In a small stepper motor this piece keeps ten coils of 0.4 mm enamelled wire off the stator iron, over the front half of a stack 31.5 to 32 mm long; a second piece comes from the rear. From the shaft's axis and the stack's front face, the poles are 4.2 mm wide and stand at 16.56°, 56.88°, 90°, 123.12° and 163.44° and opposite these, with slots from the backs of the pole shoes at 19.3 mm out to a radius of 26.6 mm, and the end cap leaves a ring-shaped room between radii of 18.4 and 27 mm, 7 mm high. A winding nozzle 1.2 mm across must pass between the poles, the coil heads stand 3.4 mm over the iron, the winding may reach 130 °C, and 30,000 pieces are needed a year.

Ten separate slot papers would each have to be placed, so one moulding lines all the slots and also shapes the coil heads. PBT with 30 % glass suits the 130 °C and flows into thin walls.

The liners are 0.85 mm thick, with 0.1 mm of play to the iron and 0.7° of draft. They are 15.5 mm long, so two pieces can never meet before both sit on the stack, even at its shortest. On each pole lies a saddle, 1 mm high, with sides rounded to 1 mm so that the wire does not turn over a sharp edge. It is 6.1 mm wide, like the pole with its play and both liners, so that its rounding runs out into the liners. A saddle laid out 6.5 mm wide and trimmed back to the liners would have an edge on each side, 0.6 mm above the iron, where the wire turns by about 37°.

An inner cheek, 9 mm wide and 3.6 mm high, keeps the 3.4 mm coil head from sliding toward the rotor. Between neighbouring cheeks about 2 mm stays open for the nozzle. Outside, a rim 4.5 mm high joins everything into one ring. It ends at a radius of 26.9 mm, just inside the cap.

CAD program (CadQuery, mm):

```python
"""Front insulator."""

from math import cos, radians, sin, sqrt, tan
import cadquery as cq

FRAME = 60
ROTOR_TEETH = 50
TOOTH_PITCH = 360 / ROTOR_TEETH
NARROW, WIDE = 4.6 * TOOTH_PITCH, 5.6 * TOOTH_PITCH  # each pole is 3/5 of a tooth pitch on from the last
POLE_STEPS = [WIDE, NARROW, NARROW, WIDE, NARROW] * 2
POLE_ANGLES = [NARROW / 2 + sum(POLE_STEPS[:i]) for i in range(len(POLE_STEPS))]
SLOT_ANGLES = [angle + step / 2 for angle, step in zip(POLE_ANGLES, POLE_STEPS)]
POLE_W = 4.2
SHOE_R = 19.3
SLOT_R = 26.6
LINER_T, LINER_PLAY, LINER_L, LINER_DRAFT = 0.85, 0.1, 15.5, 0.7
RIM_R, RIM_H, CHEEK_R, CHEEK_W, CHEEK_H = 26.9, 4.5, 19.1, 9, 3.6  # the cheeks leave a way for a 1.2 winding nozzle
SADDLE_T, SADDLE_W = 1, POLE_W + 2 * (LINER_PLAY + LINER_T)  # the saddle's rounding runs out into the liners
RISER_R = 24.6

Z_AXIS = ((0, 0, 0), (0, 0, 1))


def slot_outline(step, z):
    """The outside of a slot liner at height z, for a slot on the x axis between poles that are step apart."""
    inset = -z * tan(radians(LINER_DRAFT))
    half = radians(step / 2)
    front = SHOE_R + LINER_PLAY + inset
    side = POLE_W / 2 + LINER_PLAY + inset
    back = SLOT_R - LINER_PLAY - inset
    rounding = LINER_T - inset
    reach = sqrt((back - rounding) ** 2 - (side + rounding) ** 2)
    k = back / (back - rounding)

    def beside_pole(along, across, sign):
        return (
            along * cos(half) + across * sin(half),
            sign * (along * sin(half) - across * cos(half)),
        )

    return (
        cq.Workplane("XY", origin=(0, 0, z))
        .moveTo(front / cos(half), 0)
        .lineTo(*beside_pole(front, side, -1))
        .lineTo(*beside_pole(reach, side, -1))
        .tangentArcPoint(beside_pole(reach * k, (side + rounding) * k, -1), relative=False)
        .tangentArcPoint(beside_pole(reach * k, (side + rounding) * k, 1), relative=False)
        .tangentArcPoint(beside_pole(reach, side, 1), relative=False)
        .lineTo(*beside_pole(front, side, 1))
        .close()
        .val()
    )


def liner_plugs():
    """The outsides of the ten slot liners, which reach from the stack's face to its middle."""
    plugs = [
        cq.Solid.makeLoft([slot_outline(step, -LINER_L), slot_outline(step, 0)], True).rotate(*Z_AXIS, angle)
        for angle, step in zip(SLOT_ANGLES, POLE_STEPS)
    ]
    return cq.Workplane(obj=cq.Compound.makeCompound(plugs))


def winding_room():
    """The room for the wire, from the rim's top down: clear across the poles, and round them below z = 0."""
    wall = LINER_PLAY + LINER_T
    slope = tan(radians(LINER_DRAFT))
    low, high = LINER_L * slope, RIM_H * slope

    cheek_side = [
        (CHEEK_R - low, -LINER_L),
        (SHOE_R + wall + low, -LINER_L),
        (SHOE_R + wall - high, RIM_H),
        (CHEEK_R + high, RIM_H),
    ]
    cheek_front = [
        (-CHEEK_W / 2 - low, -LINER_L),
        (CHEEK_W / 2 + low, -LINER_L),
        (CHEEK_W / 2 - high, RIM_H),
        (-CHEEK_W / 2 + high, RIM_H),
    ]
    cheek = (
        cq.Workplane("XZ")
        .polyline(cheek_side)
        .close()
        .extrude(CHEEK_W, both=True)
        .intersect(cq.Workplane("YZ").polyline(cheek_front).close().extrude(FRAME / 2))
    )

    pole_half = POLE_W / 2 + wall
    pole_front = [
        (-pole_half - low, -LINER_L),
        (pole_half + low, -LINER_L),
        (pole_half, 0),
        (-pole_half, 0),
    ]
    pole = cq.Workplane("YZ", origin=(SHOE_R, 0, 0)).polyline(pole_front).close().extrude(FRAME / 2 - SHOE_R)
    divider = cheek.union(pole)

    room = cq.Workplane(
        obj=cq.Solid.makeCone(
            SLOT_R - wall - low,
            SLOT_R - wall + high,
            LINER_L + RIM_H,
            cq.Vector(0, 0, -LINER_L),
        )
    )
    for angle in POLE_ANGLES:
        room = room.cut(divider.rotate(*Z_AXIS, angle))
    return room


def make_front_insulator():
    """Stands on the stack's face at z = 0: a rim, and for each pole a saddle, a cheek and the slot liners."""
    insulator = (
        cq.Workplane(obj=cq.Solid.makeCone(RIM_R, RIM_R - RIM_H * tan(radians(2 * LINER_DRAFT)), RIM_H))
        .union(liner_plugs())
        .cut(winding_room())
    )

    # the saddles come after the cut for the wire, so that it leaves their rounding whole
    saddle_profile = (
        cq.Sketch()
        .slot(SADDLE_W - 2 * SADDLE_T, 2 * SADDLE_T)
        .push([(0, -SADDLE_T)])
        .rect(2 * SADDLE_W, 2 * SADDLE_T, mode="s")
        .reset()
    )
    saddle = (
        cq.Workplane("YZ", origin=(SHOE_R, 0, 0))
        .placeSketch(saddle_profile)
        .extrude(SLOT_R - SHOE_R - LINER_T / 2)
    )
    for angle in POLE_ANGLES:
        insulator = insulator.union(saddle.rotate(*Z_AXIS, angle))

    # the cheeks end here, below the rim's top
    return insulator.cut(cq.Workplane("XY", origin=(0, 0, CHEEK_H)).circle(RISER_R).extrude(RIM_H))


result = make_front_insulator()
```
